Two of these lugs hold the lower eye of a gas spring that helps to lift a tilting cage. Measured from the pin's axis, the upright steel web that carries them lies 14 mm behind. The eye is 10 mm thick and 16 mm across, and takes an 8 mm pin; the lugs' inner faces stand 11 mm apart. The pin's clip groove starts 21.3 mm from its head, so the pair must fit within that. The spring pushes almost straight down with up to 1,300 N, and its damping adds 800 N when the cage is swung back upright so fast that the spring shortens by 40 mm/s. Half of the 2,100 N falls on each lug. The spring swings a few degrees as the cage tilts. The place is a slot that is open at the front, where disinfectant can splash in. Sixty are needed a year.

Each lug takes 1,050 N at 14 mm from the web, a moment of 15 N m. I cut it from 5 mm 304 plate and weld it to the web. Two plates and the gap come to 21 mm, which the pin's 21.3 mm accepts.

The foot is 32 mm high, because the load runs along the web and the weld needs height in that direction. There the bending stress is about 17 MPa. From the foot the outline tapers to a nose of 10 mm radius round the pin, so that 6 mm of metal stands outside the hole. Pressure under the pin is 1,050 / (8 x 5) = 26 MPa.

The hole is 8.1 mm. It is reamed through both lugs after welding, as weld shrinkage would otherwise put them out of line and bind the pin.

The model, in FreeCAD:

```python
"""Spring lug."""

import math

import FreeCAD as App
import Part
from FreeCAD import Vector

PLATE = 5
GAS_EYE = 8.1
LUG_REACH = 14
LUG_BASE = 32
NOSE_RADIUS = 10
YP = Vector(0, 1, 0)

y = -PLATE / 2
nose_x = NOSE_RADIUS * math.cos(math.radians(55))
nose_z = NOSE_RADIUS * math.sin(math.radians(55))
nose_bottom = Vector(nose_x, y, -nose_z)
nose_top = Vector(nose_x, y, nose_z)

nose = Part.Arc(nose_bottom, Vector(NOSE_RADIUS, y, 0), nose_top).toShape()
outline = Part.makePolygon([
    nose_top,
    Vector(-LUG_REACH + 4, y, LUG_BASE / 2),
    Vector(-LUG_REACH, y, LUG_BASE / 2),
    Vector(-LUG_REACH, y, -LUG_BASE / 2),
    Vector(-LUG_REACH + 4, y, -LUG_BASE / 2),
    nose_bottom,
])
profile = Part.Face(Part.Wire([nose] + outline.Edges))
lug = profile.extrude(YP * PLATE)

eye = Part.makeCylinder(GAS_EYE / 2, PLATE + 2, Vector(0, y - 1, 0), YP)
lug = lug.cut(eye)

result = lug
Part.show(result)
```
